Part of a robot's cable chain always lies still above the cover of the base module. It hangs 3 mm clear and would sag and rattle. Give it something to lie on.

Datum: centre line of the module for x, tail end of its base for y, underside for z.

- The cover's top is flat at z = 95 within x = ±33, lower outside that, and 3 mm thick. It has 3.4 holes at x = 0, y = 165, 330 and 495.
- The chain is 80 wide, centred on x = 9, with its underside at z = 98. The links that never lift lie between y = 154 and y = 532.
- The chain's fixed stand begins at y = 533.
- Under the cover a slider passes at z = 78.

Chain and cables weigh about 4 N here. Nothing may catch the links. Clean, dry air; 500 a year.

The gap to fill is 3 mm high and the load is about 4 N, so a flat strip is enough. I choose 2 mm sheet of 5052-H32, laser-cut and anodised. Its top at z = 97 stays 1 mm under the chain and catches it as soon as it sags.

The strip is 358 mm long, from y = 150 to 508. It starts just before the first resting link and ends 25 mm short of the chain's stand. It is 74 mm wide, from x = −31 to 43, under most of the chain. The corners are rounded by 3 mm.

Screw heads on top would catch the links. Three 3 mm holes on the centre line therefore take press-in studs that lie flush and point down through the cover's holes. Studs 10 mm long end at z = 87, 9 mm above the slider.

CAD program (build123d, mm):

```python
"""Chain tray. Its underside is drawn at z = 0; it lies on the cover, at z = 95 from the module's datum."""

import math
from collections import namedtuple
from build123d import *

UP = (0, 0, 1)
PITCH = {3: 0.5, 4: 0.7, 5: 0.8, 6: 1.0}  # ISO metric coarse
COUNTERSINK = 8.96  # ISO 10642 M4, 90 degrees
DRILL_POINT = 0.182  # height of a 140 degree point, in diameters
LEAD_IN = 0.4  # chamfer at the mouth of each seat and dowel hole
DOWEL_SLOT = 1
Holes = namedtuple("Holes", "kind d way points depth through sink")


def without_slot(holes):
    return holes._replace(kind="ream", points=holes.points[:1]) if holes.kind == "slot" else holes


def drilled(d, way, points, depth):
    return Holes("drill", d, way, points, depth, True, None)


def pilot(holes):
    """Diameter and depth of the hole that is drilled first."""
    if holes.kind == "tap":
        return holes.d - PITCH[holes.d], holes.depth + 2 * PITCH[holes.d]
    if holes.kind == "ream":
        return round(holes.d) - 0.1, holes.depth + 1
    return holes.d, holes.depth


def row(first, pitch, count):
    return [first + pitch * k for k in range(count)]


def oblong(x0, x1, y0, y1, radius=0):
    return [(x0, y0, radius), (x1, y0, radius), (x1, y1, radius), (x0, y1, radius)]


TRAY_T, TRAY_STUDS = 2, [(0, y) for y in row(165, 165, 3)]
TRAY_OUTLINE, TRAY_HOLES = oblong(-31, 43, 150, 508, 3), drilled(3, UP, [(x, y, TRAY_T) for x, y in TRAY_STUDS], TRAY_T)


def corners(points):
    """Each corner of an outline as one point, or as the start, middle and end of its rounding."""
    for before, point, after in zip([points[-1], *points], points, [*points[1:], points[0]]):
        at, radius = Vector(*point[:2]), point[2] if len(point) > 2 else 0
        if not radius:
            yield [at]
            continue
        come, go = ((Vector(*p[:2]) - at).normalized() for p in (before, after))
        half = math.acos(come.dot(go)) / 2
        back = radius / math.tan(half)
        yield [at + come * back, at + (come + go).normalized() * (radius / math.sin(half) - radius), at + go * back]


def outline(points):
    bends = list(corners(points))
    with BuildSketch() as shape:
        with BuildLine():
            for this, following in zip(bends, [*bends[1:], bends[0]]):
                if len(this) == 3:
                    ThreePointArc(*this)
                if (following[0] - this[-1]).length > 1e-6:
                    Line(this[-1], following[0])
        make_face()
    return shape.sketch


def slab(points, low, high, holes=(), mode=Mode.ADD):
    """Extrudes a plan along z. holes: (diameter, places)."""
    with BuildSketch(Plane.XY.offset(low), mode=Mode.PRIVATE) as plan:
        add(outline(points))
        for d, places in holes:
            with Locations(*places):
                Circle(d / 2, mode=Mode.SUBTRACT)
    extrude(plan.sketch, amount=high - low, mode=mode)


def turned(points, axis=Axis.Z):
    """A body of revolution from (radius, height) corners."""
    with BuildPart() as body:
        with BuildSketch(Plane.XZ if axis == Axis.Z else Plane.XY):
            add(outline(points))
        revolve(axis=axis)
    return body.part


def facing(point, way, x_dir=None):
    return Location(Plane(tuple(point), x_dir=x_dir, z_dir=way))


def dowel_slot(holes):
    """Cuts the slot of a pair, with its lead-in."""
    hole, slot = map(Vector, holes.points)
    for width, depth, taper in ((holes.d, holes.depth, 0), (holes.d + 2 * LEAD_IN, LEAD_IN, 45)):
        with BuildSketch(Plane(slot, x_dir=slot - hole, z_dir=holes.way), mode=Mode.PRIVATE) as mouth:
            SlotCenterToCenter(DOWEL_SLOT, width)
        extrude(mouth.sketch, amount=-depth, taper=taper, mode=Mode.SUBTRACT)


def drill(*groups):
    """Cuts groups of holes, with their counterbores, lead-ins and drill points."""
    for holes in groups:
        if holes.kind == "slot":
            dowel_slot(holes)
            holes = without_slot(holes)
        r, (core, deep) = holes.d / 2, pilot(holes)
        if holes.sink:
            mouth = [(holes.sink[0] / 2, 0), (holes.sink[0] / 2, -holes.sink[1]), (r, -holes.sink[1])]
        else:
            chamfer_w = {"ream": LEAD_IN, "countersink": COUNTERSINK / 2 - r}.get(holes.kind)
            mouth = [(r + chamfer_w, 0), (r, -chamfer_w)] if chamfer_w else [(r, 0)]
        if holes.through:
            floor = [(r, -holes.depth - 1), (0, -holes.depth - 1)]
        else:
            floor = [(r, -holes.depth), (core / 2, -holes.depth), (core / 2, -deep), (0, -deep - DRILL_POINT * core)]
        cutter = turned([(0, 0), *mouth, *floor])
        with Locations(*[facing(p, holes.way) for p in holes.points]):
            add(cutter, mode=Mode.SUBTRACT)


points = TRAY_OUTLINE
thickness = TRAY_T
holes = []
drilled_holes = [TRAY_HOLES]
windows = ()

with BuildPart() as sheet:
    slab(points, 0, thickness, holes)
    for window in windows:
        slab(window, 0, thickness, mode=Mode.SUBTRACT)
    drill(*drilled_holes)

result = sheet.part
```
